Job: keep a pair of angular contact bearings in their seat, so that a ball screw can't move along its axis. All positions are from the screw's axis.

- The outer rings are 28 mm in diameter and stand 0.4 mm out of a flat aluminium boss. Their end face runs from 23.4 to 27.4 mm diameter.
- The inner ring turns, is 17 mm across, and must stay free. The 16 mm screw passes through.
- Axial load on the rings: 2,020 N at peak in work, 4 kN in a crash, either way.
- Room in front of the boss: 23 mm to each side, 17 mm above, 15.5 mm below.
- The boss is 16 mm deep and can take threads round the seat.
- Greased and enclosed, 5 to 40 °C.
- Yearly need: 1,500.

The rings must be clamped harder than the 4 kN crash load. Four M3 screws at 0.8 N m give 4 x 0.8 / (0.2 x 0.003) = 5.3 kN. Because the rings stand 0.4 mm proud, all of that force lands on them and none on the boss.

The screws sit on 29 x 18 mm. That puts them 17.1 mm from the axis, just outside the 14 mm seat, so the plate bends over a short lever. It is S355, 4 mm thick.

The 20 mm bore covers the outer ring's whole end face and leaves 1.5 mm round the turning inner ring. The outline is 44 x 30 mm with 4 mm corners, inside the room on every side.

A flat plate with five holes needs no tool at this volume: it is laser-cut, tumbled and blackened.

The model, in CadQuery:

```python
"""Bearing retainer, drawn flat: the origin is on the screw's axis and z = 0 lies on the rings.

x runs to the side and y up; the names of the screws' places call these Y and Z.
"""

import cadquery as cq

CLEAR = {3: 3.4, 4: 4.5, 5: 5.5}
RETAINER_W, RETAINER_H, RETAINER_T, RETAINER_R, RETAINER_BORE = 44, 30, 4, 4, 20
RETAINER_SCREW_Y, RETAINER_SCREW_Z = 14.5, 9  # close round the outer rings, tightened crosswise to 0.8 N m

retainer = (
    cq.Workplane("XY")
    .rect(RETAINER_W, RETAINER_H)
    .extrude(RETAINER_T)
    .edges("|Z")
    .fillet(RETAINER_R)
)

holes = (
    cq.Workplane("XY")
    .circle(RETAINER_BORE / 2)
    .extrude(RETAINER_T)
    .union(
        cq.Workplane("XY")
        .rarray(2 * RETAINER_SCREW_Y, 2 * RETAINER_SCREW_Z, 2, 2)
        .circle(CLEAR[3] / 2)
        .extrude(RETAINER_T)
    )
)

result = retainer.cut(holes)
```
